Two leads pass through the top cover of an outdoor machine, and each hole needs a seal. The trouble is the order of work: every lead already has its plug on, which is passed through the bare hole first. Your part comes afterwards, pushed in by hand from the inside.

The hole is 12 mm across in a 3 mm wall. The lead is round, 4 mm across. Splashed water may stand on the outer side, without pressure. The lead is tugged lightly when the cover is lifted for service, and the seal has to stay put. Two per machine, so 100,000 a year.

Since the plug is already through, the seal must open sideways to go round the lead. I slit it on one side, from bore to rim, with a 0.6 mm gap that a blade in the mould forms. No cutting is needed afterwards.

A slit seal only works if it is squeezed shut. The bore is 3.5 mm for a 4 mm lead, and the body 12.5 mm for a 12 mm hole. The section shrinks from about 110 to 100 mm², or 9%, which closes the gap.

EPDM takes that squeeze and the weather. A 16 mm flange, 2 mm thick, stops against the inside of the wall. Beyond a 3 mm groove, a barb of 13.6 mm snaps out on the far side and holds against a tug. It tapers to 11 mm at its tip, so that it starts into the hole by hand.

The part in CadQuery (millimetres):

```python
"""Grommet. Slit, so that it goes round a lead whose plug has passed the hole; hole and lead squeeze it by 9%, which shuts the slit."""

import cadquery as cq

WALL = 3
GROMMET_HOLE = 12
GROMMET_BORE = 3.5


def make_trim_grommet():
    """The grommet before it is slit. The wall's inner face lies on z = 0, and the barb points outward, down z."""
    r = GROMMET_HOLE / 2
    return (
        cq.Workplane("XZ")
        .polyline([
            (GROMMET_BORE / 2, -WALL - 2),
            (r - 0.5, -WALL - 2),
            (r + 0.8, -WALL),
            (r + 0.25, -WALL),
            (r + 0.25, 0),
            (r + 2, 0),
            (r + 2, 2),
            (GROMMET_BORE / 2, 2),
        ])
        .close()
        .revolve(360, (0, 0, 0), (0, 1, 0))
        .faces(">Z")
        .edges(cq.selectors.RadiusNthSelector(-1))
        .fillet(0.8)
    )


slit = (
    cq.Workplane("XY")
    .center(GROMMET_HOLE / 2, 0)
    .rect(GROMMET_HOLE, 0.6)
    .extrude(WALL + 3, both=True)
)

result = make_trim_grommet().cut(slit)
```
